- Job: stand on a milling machine, carry a tilting head between two cheeks, enclose its drive.
- Datum: x rearward from the tilt axis, y to the far side from the head's centre, z up from the sole. Tilt axis at z 138 mm.
- Machine: 18 mm slot along x; M16 studs, nuts 24 mm high.
- Cheeks: at y −215 and 256.
- Head: its nose sweeps a 109 mm radius, with 236 mm flanges beside the cheeks. Flat, it rests at x 335, y −46, z 128. Upright, its rim passes over the front nut at z 53.
- Drive: 157 mm guard ring round the tilt axis, y 192 to 242.5. Worm axis at y 219, z 48.5, bearings 22 mm (x −56 to −40) and 52 mm (x 158 to 190), 51 mm wheel at x 138. Crank shaft: passes over the worm's, 32.7 mm from it measured square to both, rising 20° outwards.
- Loads: 1,600 Nm at the far cheek; 235 kg hoisted.
- Coolant and chips all day.
- 40 a year.

The base has to hold two cheeks and a worm in line while coolant runs through it. It is a full-mould casting in GJL-300: at 40 a year a foam pattern gives the ribbed, open underside without core boxes. Walls are 14 mm and ribs 12 mm. The seats of worm and cheeks are machined in one holding, so that the worm stays true to the cheek faces.

A trough of 115 mm radius clears the swinging head by 6 mm. Its floor drains to the front through a 30 mm gutter.

The front stud's seat is 22 mm high. With a 24 mm nut that makes 46 mm, 7 mm under the upright rim.

The gear case stops at x 190, where a 52 mm bore opens to the rear. The worm slides in there complete with its 51 mm wheel. A saddle bored to 157.1 mm takes the guard, with 0.05 mm all round for adhesive.

Four M12 eyebolts, two at each end, lift the table.

The part in CadQuery (millimetres):

```python
"""Base."""

import math
import cadquery as cq

COARSE = {6: 1, 8: 1.25, 10: 1.5, 12: 1.75}
PX, MX, PY, MY, PZ, MZ = (1, 0, 0), (-1, 0, 0), (0, 1, 0), (0, -1, 0), (0, 0, 1), (0, 0, -1)


class Holes:
    def __init__(self, name, kind, d, depth, places, along, counterbore=None):
        self.name, self.kind, self.d, self.depth = name, kind, d, depth
        self.places, self.along, self.counterbore = places, along, counterbore


def polar(r, angle):
    return (r * math.cos(math.radians(angle)), r * math.sin(math.radians(angle)))


def tan(angle):
    return math.tan(math.radians(angle))


class WormPair:
    """A right-hand worm and its throated wheel, 20 degrees."""

    def __init__(self, module, starts, teeth, helix):
        self.ratio = starts / teeth
        self.lead = math.pi * module * starts / math.cos(math.radians(helix))
        self.worm_r, self.wheel_r = self.lead / tan(helix) / math.tau, self.lead / self.ratio / math.tau
        self.centres = self.worm_r + self.wheel_r


TILT_GEAR = WormPair(3, 1, 48, 5)
INPUT_GEAR = WormPair(1.5, 4, 30, 20)
PIVOT_H = 138
FRONT, REAR, BASE_H, RIDGE_H, WALL = -120, 368, 116, 106, 14
NEAR, FAR, BOX_NEAR = -215, 256, -194
BOX_FAR, STEP_X = 188, 190  # far side of the rear box and the step in it
TROUGH_R, SCOOP_R, SCOOP_Z = 115, 182, 30
GUTTER_W, DRAIN_Z = 30, 21  # the trough drains through a gutter to the front, and the far recess into the trough
BOLT_SLOT, SPOT_FACE_D, FOOT_H, FRONT_BOLT = 18, 40, 22, -103  # hold-down slots for M16 studs, whose DIN 6331 nuts clear the upright faceplate
REAR_BOLT, KEYWAY_DEPTH, TENONS = 394, 5, (-60, 370)  # rear slot, and the 18 H7 keyway in the sole, tapped for the tenons that suit the machine
CHEEK_R = 120
CHEEK_TOE = 230
CHEEK_FLANK = 45
NEAR_SCREWS, NEAR_DOWELS = [(-103, 13), (-103, 55), (161, 101), (190, 58), (212, 15)], [(-75, 13), (165, 30)]
FAR_SCREWS, FAR_DOWELS = [*NEAR_SCREWS[:2], (168, 93), (100, 13), (145, 13)], [(-75, 13), (175, 13)]
FRONT_EYES, REAR_EYES = [(FRONT, y, 70) for y in (-193, 193)], [(REAR, y, 90) for y in (-160, 160)]  # DIN 580 M12
EYE_SEAT = (31, 1.5)
STOP_X = 335
STOP_Y = -46
STOP_BOSS_Z = 84
DRIVE_Y, DRIVE_Z, INPUT_X = 219, PIVOT_H - TILT_GEAR.centres, 138
DRIVE_BORE = 52
WORM_ROOM = 42
NOSE_X = -40
REDUCER_X = INPUT_X - 10
CARRIER_SCREW_R = 35
WHEEL_SEAT, SADDLE_X, SADDLE_Y, SADDLE_H = 190, -52, 193, 76  # the tilt wheel's seat on the housing, and the saddle that carries its guard
GUARD_D = 157
SEALANT = 0.05
INCLINE = 20
INPUT_SEAT = -26
INPUT_NOSE = -38
INPUT_MOUTH = 57
FLANGE_D, FLANGE_T = 236, 12
INPUT = (
    cq.Location((INPUT_X, DRIVE_Y, DRIVE_Z))
    * cq.Location((0, 0, 0), (1, 0, 0), INCLINE - 90)
    * cq.Location((0, -INPUT_GEAR.centres, 0))
)
INPUT_IN = (0, *polar(-1, INCLINE))


def on_input(z):
    """The point at z on the input worm's axis."""
    return (INPUT * cq.Location((0, 0, z))).toTuple()[0]


def block(x, y, z):
    return cq.Workplane().box(x[1] - x[0], y[1] - y[0], z[1] - z[0], centered=False).translate((x[0], y[0], z[0]))


def rod(at, along, d, length):
    return cq.Workplane(obj=cq.Solid.makeCylinder(d / 2, length, cq.Vector(*at), cq.Vector(*along)))


def drill(body, table):
    for h in table:
        for p in h.places:
            body = body.cut(rod(p, h.along, h.d, h.depth))
            if h.kind == "tap":
                pitch = COARSE[h.d]
                body = body.cut(rod(p, h.along, round(h.d - pitch - 0.001, 1), h.depth + 3 * pitch))
            if h.counterbore:
                body = body.cut(rod(p, h.along, *h.counterbore))
    return body


RECESS_D = FLANGE_D + 3
BASE_HOLES = [
    Holes("near cheek screws", "tap", 12, 25, [(x, NEAR, z) for x, z in NEAR_SCREWS], PY),
    Holes("far cheek screws", "tap", 12, 25, [(x, FAR, z) for x, z in FAR_SCREWS], MY),
    Holes("near dowels", "ream", 10, 15, [(x, NEAR, z) for x, z in NEAR_DOWELS], PY),
    Holes("far dowels", "ream", 10, 15, [(x, FAR, z) for x, z in FAR_DOWELS], MY),
    Holes("front eyebolts", "tap", 12, 40, FRONT_EYES, PX, EYE_SEAT),
    Holes("rear eyebolts", "tap", 12, 26, REAR_EYES, MX, EYE_SEAT),
    Holes("level stop", "tap", 8, 23, [(STOP_X, STOP_Y, BASE_H)], MZ, (22, 1)),
    Holes("tenon screws", "tap", 6, 10, [(x, 0, KEYWAY_DEPTH) for x in TENONS], PZ),
    Holes("drain", "bore", 8, FAR - SADDLE_Y + 15, [(0, FAR, DRAIN_Z)], MY),
    Holes("carrier seat", "bore", DRIVE_BORE, STEP_X - REDUCER_X + 4, [(STEP_X, DRIVE_Y, DRIVE_Z)], MX),
    Holes("tilt worm's room", "bore", WORM_ROOM, STEP_X - NOSE_X, [(STEP_X, DRIVE_Y, DRIVE_Z)], MX),
    Holes("tilt worm's bush", "bore", 22, 20, [(NOSE_X, DRIVE_Y, DRIVE_Z)], MX),
    Holes("carrier screws", "tap", 10, 20, [(STEP_X, DRIVE_Y, DRIVE_Z + s * CARRIER_SCREW_R) for s in (-1, 1)], MX),
    Holes("input worm's room", "bore", 25, INPUT_MOUTH - INPUT_SEAT, [on_input(INPUT_MOUTH)], INPUT_IN),
    Holes("input worm's bush", "bore", 14, INPUT_SEAT - INPUT_NOSE + 2, [on_input(INPUT_SEAT)], INPUT_IN),
    Holes("grease nipple", "tap", 6, 22, [(INPUT_X, DRIVE_Y, BASE_H)], MZ, (12, 1.5)),
]


def base_casting():
    # scooped for the upright faceplate
    scoop = cq.Workplane("YZ", origin=(FRONT, 0, SCOOP_Z + SCOOP_R)).circle(SCOOP_R).extrude(-FRONT)
    front = (
        block((FRONT, 0), (NEAR, FAR), (0, RIDGE_H))
        .cut(scoop)
        .edges("|X")
        .filter(lambda e: 100 < abs(e.Center().y) < 200)
        .fillet(30)
        .faces("<X")
        .edges()
        .filter(lambda e: e.Center().z > 1 and NEAR + 1 < e.Center().y < FAR - 1)
        .fillet(7)
    )
    box = (
        block((0, REAR), (BOX_NEAR, BOX_FAR), (0, BASE_H))
        .edges("|Z and >X")
        .fillet(20)
        .faces(">Z")
        .edges("not <X")
        .fillet(10)
    )
    # seat of the near cheek
    pad = (
        cheek(NEAR - BOX_NEAR - WALL)
        .intersect(block((0, REAR), (NEAR - 1, 0), (0, BASE_H)))
        .edges("|Y")
        .edges(">Z")
        .edges(">X")
        .fillet(10)
    )
    base = (
        front.union(box)
        .union(pad)
        .union(block((0, STEP_X), (BOX_FAR - WALL, FAR), (0, BASE_H)))  # gear case and seat of the far cheek
        .union(block((REAR - 1, REAR_BOLT + 20), (-35, 35), (0, FOOT_H)))  # rear foot
    )
    # ribbed underside
    hollow = (
        block((45, REAR - WALL), (BOX_NEAR + WALL, BOX_FAR - WALL), (-20, BASE_H - WALL))
        .edges()
        .fillet(8)
        .cut(rod((0, NEAR, PIVOT_H), PY, 2 * (TROUGH_R + WALL), FAR - NEAR))
        .cut(block((0, REAR), (-6, 6), (15, BASE_H)))
        .cut(block((234, 246), (NEAR, FAR), (15, BASE_H)))
        .cut(rod((STOP_X, STOP_Y, STOP_BOSS_Z), PZ, 28, BASE_H))
    )
    for eye in REAR_EYES:
        hollow = hollow.cut(rod(eye, MX, 34, 36))
    hollow = hollow.cut(rod(on_input(0), INPUT_IN, 40, 10 - INPUT_NOSE))
    return (
        base.cut(hollow)
        .cut(rod((0, NEAR, PIVOT_H), PY, 2 * TROUGH_R, FAR - NEAR))
        .cut(block((FRONT_BOLT, 0), (-GUTTER_W / 2, GUTTER_W / 2), (PIVOT_H - TROUGH_R, BASE_H)))
        .union(block((SADDLE_X, TROUGH_R), (SADDLE_Y, FAR - FLANGE_T + 3), (WALL, SADDLE_H)))  # saddle round the tilt worm
        .union(rod((NOSE_X, DRIVE_Y, DRIVE_Z), MX, 34, 28))  # boss for its nose
    )


def cheek(amount):
    """The cheek's outline on the near side, drawn from the pivot."""
    return (
        cq.Workplane("XZ", origin=(0, NEAR, PIVOT_H))
        .moveTo(-CHEEK_R, 0)
        .threePointArc(polar(CHEEK_R, (180 + CHEEK_FLANK) / 2), polar(CHEEK_R, CHEEK_FLANK))
        .tangentArcPoint((CHEEK_TOE, -PIVOT_H), relative=False)
        .lineTo(-CHEEK_R, -PIVOT_H)
        .close()
        .extrude(amount)
    )


slots = (
    cq.Workplane()
    .pushPoints([(FRONT_BOLT - 20, 0), (REAR_BOLT + 20, 0)])
    .slot2D(40 + BOLT_SLOT, BOLT_SLOT)
    .extrude(FOOT_H)
)
base = (
    base_casting()
    .cut(rod((0, NEAR, PIVOT_H), PY, RECESS_D, FLANGE_T + 1))
    .cut(rod((0, FAR, PIVOT_H), MY, RECESS_D, FLANGE_T + 1))
    .cut(rod((0, WHEEL_SEAT, PIVOT_H), PY, GUARD_D + 2 * SEALANT, FAR - WHEEL_SEAT))
    .cut(rod((FRONT_BOLT, 0, FOOT_H), PZ, SPOT_FACE_D, 30))
    .cut(slots)
    .cut(block((FRONT, REAR_BOLT), (-BOLT_SLOT / 2, BOLT_SLOT / 2), (0, KEYWAY_DEPTH)))
)

result = drill(base, BASE_HOLES)
```
